Job: the lower half of the housing for a plug-on obstacle sensor that sits on a toy drone. It carries the sensor's circuit board. Heights are from the top of the collar below, plan positions from the sensor's upright axis, y to the rear.

- Collar: round top face, 17.3 mm across. Two 1.4 mm screws come up through it at x ±4.5, y 3.9, pass the board and bite in the hood.
- Board: 17.8 (x) x 20.4 (y) x 0.8 mm, underside at 2.5 mm. Its plug, 5.1 x 3.4 mm, points down at x 0, y -5.2.
- Hood: 18.6 mm wide (x) at its foot, which rests at 8.7 mm. Front and rear panels, 17 mm wide with outer faces at y ±11.8, hang down to 2.2 mm. Side ears, 12 mm wide, reach out to x ±12.3 and hang down to 4.0 mm.

Owners pull the sensor off with up to 20 N. It lives outdoors, and 200,000 are needed yearly.

The tray encloses the board and spaces it from the collar. ABS moulded with 1.2 mm end walls and floor is light and stiff enough.

Outside it is 22.4 x 23.6 mm and 8.7 mm high, so its end walls meet the hood's foot at the four corners. The side walls are 1.8 mm thick and end 0.1 mm outside the hood's sides, which leaves a slit of that width there. The lower side edges are rounded at 3.6 mm. Walls lean 0.6° and the inside is open upward for the core.

Two bosses, 3.6 mm across, rise to 2.5 mm and bear the board. The screws clamp collar, boss, board and hood in one stack, so a 20 N pull on the hood runs through the screws. They sit 3.9 mm behind the axis, so the pull also tips the hood on to the tray's rear corners, 7.2 mm behind the screws, with at most 20 x 3.9 / 7.2 = 11 N. That bends the floor behind the collar's edge with some 7 MPa, far below the 40 MPa or so at which ABS yields. Their holes are 1.6 mm across.

Four notches in the walls take the hood's panels and ears, with 0.17 to 0.25 mm at each side and 0.1 mm below. The overlap keys the two halves. A 5.6 x 3.9 mm opening lets the plug through with 0.25 mm all round.

The model, in FreeCAD:

```python
"""Turret tray, the lower half of the sensor's housing. The origin lies on the sensor's upright axis, 54.5 mm below the collar's top, which is at z = HEAD_Z."""

import math

import FreeCAD as App
import Part
from FreeCAD import Vector

CASE = 1.2
DRAFT = 1.0
LEAST_DRAFT = 0.6
PLAY = 0.1
CLEAR_R = 0.8
BOSS_R = 1.7
HEAD_Z = 54.5
HEAD_X = 11.2
HEAD_Y = 11.8
HEAD_LEDGE = 63.2
PANEL_X = 8.5
PANEL_Z = 56.7
EAR_Y = 6
EAR_Z = 58.5
TURRET_BOARD_Z = 57
TURRET_SCREWS = [(4.5, 3.9), (-4.5, 3.9)]
TURRET_PLUG_AT = (0, -5.2)
PIN_PITCH = 1.27
HEADER = (4 * PIN_PITCH, 3.4)


def rect(x0, x1, y0, y1, z, r=0):
    """A rectangular wire at level z, its corners rounded by r."""
    if not r:
        return Part.makePolygon([Vector(x0, y0, z), Vector(x1, y0, z), Vector(x1, y1, z), Vector(x0, y1, z), Vector(x0, y0, z)])
    up = Vector(0, 0, 1)
    return Part.Wire([
        Part.makeLine(Vector(x0 + r, y0, z), Vector(x1 - r, y0, z)),
        Part.makeCircle(r, Vector(x1 - r, y0 + r, z), up, 270, 360),
        Part.makeLine(Vector(x1, y0 + r, z), Vector(x1, y1 - r, z)),
        Part.makeCircle(r, Vector(x1 - r, y1 - r, z), up, 0, 90),
        Part.makeLine(Vector(x1 - r, y1, z), Vector(x0 + r, y1, z)),
        Part.makeCircle(r, Vector(x0 + r, y1 - r, z), up, 90, 180),
        Part.makeLine(Vector(x0, y1 - r, z), Vector(x0, y0 + r, z)),
        Part.makeCircle(r, Vector(x0 + r, y0 + r, z), up, 180, 270),
    ])


def square_at(at, w, h, z, r=0):
    return rect(at[0] - w / 2, at[0] + w / 2, at[1] - h / 2, at[1] + h / 2, z, r)


def prism(x, y, a, b, slope, r=0):
    """A block reaching x and y to each side at level a, running to level b and narrowing by the slope in degrees."""
    d = abs(b - a) * math.tan(math.radians(slope))
    start = rect(-x, x, -y, y, a, r)
    end = rect(d - x, x - d, d - y, y - d, b, r - d if r else 0)
    return Part.makeLoft([start, end], True, True)


def trough(x, y, z, r):
    """A block from level z up to 80, its lower edges along y rounded by r."""
    box = Part.makeBox(2 * x, 2 * y, 80 - z, Vector(-x, -y, z))
    edges = [e for e in box.Edges if abs(e.CenterOfMass.z - z) < 0.01 and abs(e.CenterOfMass.y) < 0.01]
    return box.makeFillet(r, edges)


def discs(r, places, a, b):
    return [Part.makeCylinder(r, b - a, Vector(x, y, a)) for x, y in places]


def turret_plug_hole():
    wire = square_at(TURRET_PLUG_AT, HEADER[0] + 0.5, HEADER[1] + 0.5, HEAD_Z, 0.3)
    return Part.Face(wire).extrude(Vector(0, 0, TURRET_BOARD_Z - HEAD_Z))


def head_tray_body(inward):
    body = prism(HEAD_X - inward * 1.5, HEAD_Y - inward, HEAD_LEDGE, HEAD_Z + inward, LEAST_DRAFT, 0.4)
    return body.common(trough(HEAD_X - inward, 15, HEAD_Z + inward, 3.6 - inward))


def head_notches():
    """Where the hood's end panels and ears lie in the tray's walls."""
    panel = prism(PANEL_X + 0.25, 20, HEAD_LEDGE, PANEL_Z - PLAY, DRAFT).common(trough(PANEL_X + 0.3, 20, PANEL_Z - PLAY, 2.1))
    return [panel, prism(20, EAR_Y + 0.2, HEAD_LEDGE, EAR_Z - PLAY, DRAFT)]


tray = head_tray_body(0)
for tool in [head_tray_body(CASE), *head_notches()]:
    tray = tray.cut(tool)
tray = tray.multiFuse(discs(BOSS_R + 0.1, TURRET_SCREWS, HEAD_Z + 0.5, TURRET_BOARD_Z)).removeSplitter()
for tool in [*discs(CLEAR_R, TURRET_SCREWS, HEAD_Z, TURRET_BOARD_Z), turret_plug_hole()]:
    tray = tray.cut(tool)

result = tray.removeSplitter()
Part.show(result)
```
